- Closes the underside and back of a hollow robot beam that holds a motor, a belt tensioner and a drag chain. Technicians take it off to tension the belt.
- Datum: y = 0 at the rear face of a moving saddle that passes through the beam's underside; z = 0 at the beam's underside; x = 0 at mid-beam.
- Painted columns stand at x ±275. The beam is 131 mm high and its back is at y 89.
- End plates at x 265 to 275 on either side have M3 threads in their lower edges at y 11, 44 and 79, and in their upper edges at y 79. The edges lie 1.2 mm inside the beam's outline.
- A chain hanger moves lengthwise through the top, with its rear face at y 60. The head's cables and air tube rise just behind it and move with it; they reach about y 69. The chain's tray inside reaches y 85.
- 200 a year; seen from behind.

Underside and back come off together, so one folded sheet opens the whole rear of the beam at once. It is 1.2 mm steel, laser-cut, bent twice, then powder-coated.

The underside starts at y 2, which leaves 2 mm to the saddle. It runs 87 mm back to the rear wall. The wall's inner face is at y 87.8, 2.8 mm behind the chain's tray.

The 18 mm lip along the top stiffens an edge that is otherwise free for 550 mm, and carries the two upper screws. It ends 11 mm behind the moving hanger, which leaves about 2 mm to the lines that rise there.

All eight 3.4 mm holes lie over the end plates, so nothing inside the beam needs brackets. At 549.2 mm long it leaves 0.4 mm of bare gap to each column. About 0.08 mm of coat on its end and as much on the column leave 0.24 mm, so it draws off straight to the rear. A bare gap of 0.2 mm would shrink to 0.04 mm, less than the laser's tolerance, and the cover could jam.

CAD program (CadQuery, mm):

```python
"""Beam rear cover.

Here y runs from the robot's front and z from the bench: the brief's datum lies at y 511, z 338.
"""

import cadquery as cq

CLEARANCE = {3: 3.4, 4: 4.5, 5: 5.5, 6: 6.6, 8: 9.0}

HALF_W = 310
DEPTH = 600
COVER_T = 1.2
COAT_GAP = 0.4  # a side, where a folded and powder-coated piece goes into another
COLUMN_W = 35
BRIDGE_TOP = 469
BEAM_UNDER = 338
INNER_X = HALF_W - COLUMN_W
STROKE = 400
OVERRUN = 1
BUMPER_H = 16
SADDLE_X = 48
END_X, END_T = STROKE / 2 + SADDLE_X + OVERRUN + BUMPER_H, 10
COVER_SCREW_X = (-(END_X + END_T / 2), END_X + END_T / 2)
TOP_COVER_Y = (522, 555)
REAR_COVER_Y = 590
SADDLE_SLOT, HANGER_SLOT = (501.5, 513), (567, 582)

REAR_COVER_UNDER = [(x, y) for x in COVER_SCREW_X for y in (*TOP_COVER_Y, REAR_COVER_Y)]

# bends have an inside radius of COVER_T
BEND_R = 2 * COVER_T

cover = (
    cq.Workplane("YZ")
    .moveTo(SADDLE_SLOT[1], BEAM_UNDER)
    .lineTo(DEPTH - BEND_R, BEAM_UNDER)
    .tangentArcPoint((BEND_R, BEND_R))
    .lineTo(DEPTH, BRIDGE_TOP - BEND_R)
    .tangentArcPoint((-BEND_R, BEND_R))
    .lineTo(HANGER_SLOT[1], BRIDGE_TOP)
    .lineTo(HANGER_SLOT[1], BRIDGE_TOP - COVER_T)
    .lineTo(DEPTH - BEND_R, BRIDGE_TOP - COVER_T)
    .tangentArcPoint((COVER_T, -COVER_T))
    .lineTo(DEPTH - COVER_T, BEAM_UNDER + BEND_R)
    .tangentArcPoint((-COVER_T, -COVER_T))
    .lineTo(SADDLE_SLOT[1], BEAM_UNDER + COVER_T)
    .close()
    .extrude(INNER_X - COAT_GAP, both=True)
)

top_holes = (
    cq.Workplane("XY", origin=(0, 0, BRIDGE_TOP))
    .pushPoints([(x, REAR_COVER_Y) for x in COVER_SCREW_X])
    .circle(CLEARANCE[3] / 2)
    .extrude(-COVER_T)
)
under_holes = (
    cq.Workplane("XY", origin=(0, 0, BEAM_UNDER))
    .pushPoints(REAR_COVER_UNDER)
    .circle(CLEARANCE[3] / 2)
    .extrude(COVER_T)
)

result = cover.cut(top_holes).cut(under_holes)
```
